A 990 rpm motor drives the crusher's flywheel through ten SPC belts, with grooves to ISO 4183 at 25.5 mm pitch. Design the pulley on the motor.

The flywheel has a datum diameter of 1590 mm and should turn at about 220 rpm. The motor's shaft is 100 mm in diameter and 210 mm long from its shoulder, with a 28 x 16 mm key that bears over 180 mm. Its end has an M24 thread, and a 140 mm washer there is to clamp the pulley against the shoulder. The flywheel's first groove lies 20.25 mm out from the plane of that shoulder. The motor's breakdown torque is 3570 N m. We make 24 machines a year.

The speed sets the diameter: 1590 x 220 / 990 = 353 mm, so I take the standard 355, which gives 221 rpm. Ten grooves at 25.5 mm, the first at 20.25, make the rim 270 mm wide. The groove angle is 38 degrees.

The rim is longer than the shaft, so the outer end is recessed, 280 mm wide. The hub stops there at 212 mm, 2 mm beyond the shaft's end. That way the washer presses on the hub and not on the shaft, and there is room for a socket on its screw.

At breakdown the key pushes with 3570 / 0.05 = 71 kN. The key stands 6 mm out of the shaft, and on 180 x 6 mm of keyway that is 66 MPa, easy for C45. I turn the pulley from sawn bar, because 24 a year don't repay a casting pattern. The keyway is broached, and the pulley is phosphated and balanced.

The model, in build123d:

```python
"""Motor pulley."""

import math
from build123d import *

PULLEY_KEYWAY = (28, 56.4)
BELTS, BELT_PITCH, BELT_DATUM, PULLEY_D, PULLEY_WIDE = 10, 25.5, 5, 355, 270  # SPC, ISO 4183: good for 235 kW at 135 degrees of wrap
MOTOR_SHAFT_D = 100
MOTOR_SHAFT_LONG = 210
PULLEY_HUB = MOTOR_SHAFT_LONG + 2
Z = Vector(0, 0, 1)
CUT = Mode.SUBTRACT


def outline(*corners, r=0):
    """A closed sketch through corners (x, y) or (x, y, radius); r rounds those that name no radius."""
    with BuildSketch(mode=Mode.PRIVATE) as flat:
        Polygon(*[corner[:2] for corner in corners], align=None)
        for corner in corners:
            if radius := corner[2] if len(corner) > 2 else r:
                fillet(flat.vertices().sort_by_distance((*corner[:2], 0))[0], radius)
    return flat.sketch


def oblong(x0, y0, x1, y1, r=0):
    return outline((x0, y0), (x1, y0), (x1, y1), (x0, y1), r=r)


def turned(*corners, mode=Mode.ADD):
    """Revolves a half section of (radius, z) about z."""
    revolve(Plane.XZ * outline(*corners), Axis.Z, mode=mode)


def belt_grooves(datum, angle):
    """The rim of an SPC pulley as (radius, z), ISO 4183."""
    slope, first = math.tan(math.radians(angle / 2)), (PULLEY_WIDE - (BELTS - 1) * BELT_PITCH) / 2
    flank = [(BELT_DATUM, -1), (-19, -1), (-19, 1), (BELT_DATUM, 1)]
    return [(datum + h, first + k * BELT_PITCH + side * (9.5 + h * slope)) for k in range(BELTS) for h, side in flank]


def keyway(wide, reach, long):
    extrude(oblong(-wide / 2, 0, wide / 2, reach), amount=long, dir=Z, mode=CUT)


r, bore, hub = PULLEY_D / 2 + BELT_DATUM, MOTOR_SHAFT_D / 2, PULLEY_HUB
with BuildPart() as pulley:  # keyway DIN 6885 28 x 16
    turned((bore, 2), (bore + 2, 0), (r, 0), *belt_grooves(PULLEY_D / 2, 38), (r, PULLEY_WIDE), (140, PULLEY_WIDE), (140, hub), (bore, hub))
    keyway(*PULLEY_KEYWAY, hub)

result = pulley.part
```
